Two parallel shafts, a motor's and a pump's, are linked one to one by a pair of A-section V-belts, 13 × 8. We want the same wheel on both, 400 a year. Each shaft end is Ø24 and at least 35 long, with an 8 × 7 key, 25 long with round ends at the shorter. The belts run on a pitch diameter of 100, 15 apart. Rated torque is 7.4 N·m, the peak at starting 17, at 1,420 rpm. It runs under a guard, close to water, and has to come off for service without special tools.

Used on both shafts, the wheel has to work either way up, so its two grooves lie symmetrically at 10 and 25 in a width of 35. I turn it from continuously cast iron bar, which wears well against belts and needs no pattern. Bore and grooves are cut in one chucking and so run true to each other.

The rim is Ø106.6. The grooves are 13 wide at the rim, at 34°, and go down to Ø82, so the belts wedge on their flanks and never touch the bottom.

The keyway follows DIN 6885. At 17 N·m the key carries 1,420 N on about 17 × 3 mm, or 28 MPa, which is light for iron.

An M6 set screw over the key stops the wheel from sliding. It enters through the bottom of one groove and ends below it, clear of the belt. With that screw loosened, the wheel pulls straight off.

The model, in build123d:

```python
"""Pulley."""

import math
from build123d import *

PX = (1, 0, 0)
PY = (0, 1, 0)


def tan(a):
    return math.tan(math.radians(a))


PULLEY_D = 100
PULLEY_W = 35
PULLEY_BORE = 24
GROOVES, GROOVE_W, GROOVE_ANGLE = (10, 25), 13, 34  # A section, ISO 4183
PULLEY_RIM, PULLEY_ROOT, SET_SCREW_REACH = PULLEY_D + 6.6, PULLEY_D - 18, 30
CLEAR = {4: 4.5, 5: 5.5, 6: 6.6, 8: 9, 10: 11}
UP = (Align.CENTER, Align.CENTER, Align.MIN)
CUT = Mode.SUBTRACT


def at(origin, z_dir, x_dir=None):
    """A place whose z points along z_dir."""
    return Plane(origin=origin, x_dir=x_dir or (PY if z_dir[0] else PX), z_dir=z_dir).location


def turned(*profile):
    """A solid of revolution about z through the points (radius, z)."""
    with BuildPart() as body:
        with BuildSketch(Plane.XZ):
            Polygon(*profile, align=None)
        revolve(axis=Axis.Z)
    return body.part


PULLEY_KEY = (8, 7, 25)
PULLEY_KEYWAY = PULLEY_BORE / 2 + 3.3


def keyed_bore(bore, length, keyway, width):
    """The room of an H7 bore with a lead-in at each end and a DIN 6885 keyway toward +x."""
    r = bore / 2
    with BuildPart() as room:
        add(turned((0, 0), (r + 0.6, 0), (r, 0.6), (r, length - 0.6), (r + 0.6, length), (0, length)))
        Box(keyway, width, length, align=(Align.MIN, Align.CENTER, Align.MIN))
    return room.part


rim, root = PULLEY_RIM / 2, PULLEY_ROOT / 2
half = GROOVE_W / 2 - (rim - root) * tan(GROOVE_ANGLE / 2)
with BuildPart() as pulley:
    Cylinder(rim, PULLEY_W, align=UP)
    chamfer(pulley.edges().filter_by(GeomType.CIRCLE), 1)
    for z in GROOVES:
        add(turned((root, z - half), (rim, z - GROOVE_W / 2), (rim, z + GROOVE_W / 2), (root, z + half)), mode=CUT)
    add(keyed_bore(PULLEY_BORE, PULLEY_W, PULLEY_KEYWAY, PULLEY_KEY[0]), mode=CUT)
    with Locations(at((rim, 0, GROOVES[1]), PX)):
        CounterBoreHole(3, CLEAR[6] / 2, rim - SET_SCREW_REACH, rim)  # M6 set screw over the key

result = pulley.part
```
